A dark ornament sits on the breastbone of a toy robot, a flat panel that faces forward and 22° downward. Measured straight up from the panel's foot, the panel narrows from 22 wide at 0 to 17 wide at 12.4, where it ends; two rounded slots, each 1.3 high, must stay visible on its centre line, one 5.2 wide at 2.6 and one 4 wide at 5.6, and a 4.4 x 1.8 hole, running level to the rear, is centred at 9.8 with at least 5 free behind the panel. Children pick at its edges and it gets splashed; with one on each toy, 200,000 a year are made.

The two slots leave room only around and above them, so the ornament is an arch. Its legs stand on either side of the slots, and its bridge covers the hole. It spans 17.6 mm at the feet and rises from 2.1 to 11.9 mm above the panel's foot.

It is moulded in coloured ABS, which needs no paint and takes cement on an ABS panel. At 1.3 mm thick it offers little edge to a fingernail. A flat-sided peg fills the hole with 0.08 mm left for cement, and so also keeps the arch from turning. The peg runs level, as the hole does, while the back follows the panel's slope. Two round recesses, 2.1 mm across and 0.5 deep, decorate the face.

The model, in build123d:

```python
"""Chest trim, drawn where it sits on the robot: it faces -y, z is up, and the panel's foot is at y = -22.4, z = 81.3."""

import math
from build123d import *

LEFT, RIGHT = 1, -1
SIDES = (LEFT, RIGHT)
X, Y, Z = Vector(1, 0, 0), Vector(0, 1, 0), Vector(0, 0, 1)
cement_gap = 0.08
sternum_foot = (0, -22.4, 81.3)
sternum_lean = 22
chest_trim_outline = [(3.4, 89), (4.3, 85.8), (5.6, 85.8), (6.2, 83.4), (8.8, 83.4), (6.3, 93.2)]
chest_trim_peg = [(2.2, 90.2), (2.2, 92)]
VIEWS = {"x": (Plane.YZ, 1), "y": (Plane.XZ, -1), "z": (Plane.XY, 1)}


def tan(angle):
    return math.tan(math.radians(angle))


def polar(r, angle):
    return r * math.cos(math.radians(angle)), r * math.sin(math.radians(angle))


def both(half):
    """The whole of a symmetric outline, from its +x half."""
    return [*half, *((-x, y) for x, y in half[::-1] if x)]


def shifted(points, by, closed=True):
    """A line of points moved sideways, to the right of its way, with mitred corners."""
    spots, moved = [Vector(*p) for p in points], []
    for k, spot in enumerate(spots):
        before = spot - spots[k - 1] if closed or k else spots[1] - spot
        after = spots[(k + 1) % len(spots)] - spot if closed or k < len(spots) - 1 else before
        a, b = before.normalized().cross(Z), after.normalized().cross(Z)
        spot += (a + b) * (by / (1 + a.dot(b)))
        moved.append((spot.X, spot.Y))
    return moved


def grown(outline, by):
    area = sum(a[0] * b[1] - a[1] * b[0] for a, b in zip(outline, outline[1:] + outline[:1]))
    return shifted(outline, math.copysign(1, area) * by)


def prism(axis, outline, start, end, taper=0, radius=0):
    """An outline seen along the axis, drawn from start to end; it shrinks by taper on the way."""
    plane, sign = VIEWS[axis]
    shrink = abs(end - start) * tan(taper)
    with BuildPart() as part:
        for at, inset in [(start, 0), (end, shrink)][: 2 if taper else 1]:
            with BuildSketch(plane.offset(sign * at)) as sketch:
                Polygon(*grown(outline, -inset), align=None)
                if radius:
                    fillet(sketch.vertices(), radius)
        if taper:
            loft(ruled=True)
        else:
            extrude(amount=end - start, dir=plane.z_dir * sign)
    return part.part.solid()


def block(x0, x1, y0, y1, z0, z1):
    return Solid.make_box(abs(x1 - x0), abs(y1 - y0), abs(z1 - z0), Plane((min(x0, x1), min(y0, y1), min(z0, z1))))


def pin(at, way, d, length, widen=0):
    """A round pin, d across at its start, that widens by an angle."""
    plane = Plane(at, z_dir=way)
    if widen:
        return Solid.make_cone(d / 2, d / 2 + length * tan(widen), length, plane)
    return Solid.make_cylinder(d / 2, length, plane)


def common(first, second):
    return Compound([solid for found in first.intersect(second) for solid in found.solids()])


def twins(places):
    return [(side * x, *rest) for x, *rest in places for side in SIDES]


def sternum_plane():
    return Plane(sternum_foot, x_dir=X, z_dir=(0, *(-v for v in polar(1, sternum_lean))))


def sternum_slab(start, end):
    """What lies between two depths before the breastbone's face."""
    return sternum_plane().location * block(-20, 20, -10, 30, start, end)


with BuildPart() as trim:
    add(common(prism("y", both(chest_trim_outline), -15, -34, radius=0.3), sternum_slab(0, 1.3)))
    add(common(prism("y", grown(both(chest_trim_peg), -cement_gap / 2), -22.8, -34, radius=0.7), sternum_slab(-9, 0.5)))
    add([common(pin((x, -20, z), -Y, 2.1, 14), sternum_slab(0.8, 3)) for x, z in twins([(4.5, 91.3)])], mode=Mode.SUBTRACT)

result = trim.part
```
